Each rear wheel of a 66 kg outdoor robot turns on a fixed axle at the end of a steel beam. Design that axle.

Measured outward from the beam's end face:
- Beam: square tube, 40 mm with a 3 mm wall, open at the end.
- Two 6003 bearings (17 × 35 × 10) at 53 to 63 and 75 to 85 mm, with a loose spacer between their inner rings. The inner rings must be clamped endwise.
- The wheel's middle is at 75 mm. Worst load there: 390 N upward, which includes bumps. The wheel passes on almost no side force.
- The wheel's cap leaves room up to 107 mm.
- Spray and road salt reach the part between beam and wheel.
- Quantity: 400 a year.

This is a stepped shaft, so it is turned from bar, in S355 because it is welded to the beam.

A 33.7 mm spigot, 15 long, centres it in the tube's 34 mm opening. A 39 mm flange, 4 thick, bears on the tube's four walls and takes the weld. From there a 22.5 mm shank runs to the inner bearing: 390 N × 71 mm gives 25 MPa at the flange. Its end is the shoulder for the bearing's inner ring.

The 17 mm seat sees 390 N × 22 mm, or 18 MPa. It stops at 84.5 mm, half a millimetre short of the outer bearing's face, so a washer presses on the ring and not on the shaft. An M12 thread follows, behind a 9.6 mm relief, and ends at 102 mm, inside the cap. Against salt, the axle is coated together with the beam, but masked from 53 mm outward, as bearings and nut don't go on over paint.

The round flange leaves the four corners of the tube's square opening uncovered, each about 4 mm deep. Spray would get in there and rust the beam from within, where the coat doesn't reach. So these four gaps are filled with polyurethane sealant after coating, before the wheel goes on. Until then they let wash water and hot air out of the beam. The model below leaves the sealant out.

The model, in CadQuery:

```python
"""Stub axle. z points outward from the wheel's middle; the beam's end face lies at z = -75."""

import cadquery as cq

REAR_TRACK = 430
BEAM_L = 280
STUB_ROOT = (BEAM_L - REAR_TRACK) / 2
CHAMFER = 0.5
STUB_RELIEF = (9.6, 9.5, 12.5)  # behind the thread: diameter, from, to

# After coating, sealant fills the tube's four open corners beside the flange; it is left out here
STUB_AXLE = [  # (diameter, z)
    (0, STUB_ROOT - 15),
    (33.7 - 2 * CHAMFER, STUB_ROOT - 15),
    (33.7, STUB_ROOT - 15 + CHAMFER),
    (33.7, STUB_ROOT),
    (39 - 2 * CHAMFER, STUB_ROOT),
    (39, STUB_ROOT + CHAMFER),
    (39, STUB_ROOT + 4 - CHAMFER),
    (39 - 2 * CHAMFER, STUB_ROOT + 4),
    (22.5, STUB_ROOT + 4),
    (22.5, -22 - CHAMFER),
    (22.5 - 2 * CHAMFER, -22),
    (17, -22),
    (17, 9.5 - CHAMFER),
    (17 - 2 * CHAMFER, 9.5),
    (STUB_RELIEF[0], STUB_RELIEF[1]),
    (STUB_RELIEF[0], STUB_RELIEF[2]),
    (12, STUB_RELIEF[2]),
    (12, 27 - CHAMFER),
    (12 - 2 * CHAMFER, 27),
    (0, 27),
]

result = (
    cq.Workplane("XZ")
    .polyline([(d / 2, z) for d, z in STUB_AXLE])
    .close()
    .revolve(360, (0, 0, 0), (0, 1, 0))
)
```
